This shaft guides the rotor of a drone motor and keeps it from lifting out. Take the lower face of the lower bearing as z = 0, up toward the propeller.

Two ball bearings with 3 mm bores sit at z = 0 to 3 and z = 19.5 to 22.5. A spring washer between rotor and upper bearing pushes them apart with 3 N and must be able to set both inner rings, so they have to slide. The rotor's aluminium hub has a 2.97 mm bore from z = 23.05 to 30 and must stay fixed on the shaft; nothing may stand above it. Under the lower bearing lie a 0.5 mm shim and a DIN 6799 clip for a 2.3 mm groove, 0.6 mm thick.

The propeller pulls upward with 5.4 N at up to 8,300 rpm. Drive torque goes from magnets to propeller through the hub, not through the shaft. It is used outdoors. Quantity: 160,000 a year.

One diameter has to do two jobs: slide in the bearings and grip in the hub. Ground to 2.99 mm, the shaft has 0.01 mm of play in the 3 mm bores and 0.02 mm of interference in the 2.97 mm hub. It needs no steps, so it can be ground centreless.

It runs from z = -2.4 to 30, 32.4 mm in all. The clip's groove starts 0.03 mm below the shim and is 0.65 mm wide for the 0.6 mm clip. About 1.2 mm of shaft remains beyond it to hold 8.4 N: the propeller's pull of 5.4 N and the spring washer's 3 N. Both ends have 0.3 mm chamfers, to enter hub and bearings without scoring them.

Stainless steel 420 resists damp and hardens to about 50 HRC, so the sliding rings do not wear it. At this volume blanks are cut and pointed on a cold header. The groove is turned before hardening, and grinding comes last.

CAD program (CadQuery, mm):

```python
"""Motor shaft."""

import cadquery as cq

BEARING_BORE = 3
BELL_TOP = 28.5
BELL_PILOT_H = 1.5
SHAFT_PLAY = 0.01  # the shaft slides through both inner rings by hand, so that the preload washer can set them
SHAFT_D, SHAFT_END = BEARING_BORE - SHAFT_PLAY, -2.4
CLIP_GROOVE = 2.3
CLIP_T = 0.6
SHIM_T = 0.5

groove = -SHIM_T - 0.03
clip_groove = (
    cq.Workplane("XY", origin=(0, 0, groove))
    .circle(SHAFT_D)
    .circle(CLIP_GROOVE / 2)
    .extrude(-(CLIP_T + 0.05))
)
shaft = (
    cq.Workplane("XY", origin=(0, 0, SHAFT_END))
    .circle(SHAFT_D / 2)
    .extrude(BELL_TOP + BELL_PILOT_H - SHAFT_END)
    .edges("%CIRCLE")
    .chamfer(0.3)
    .cut(clip_groove)
)

result = shaft
```
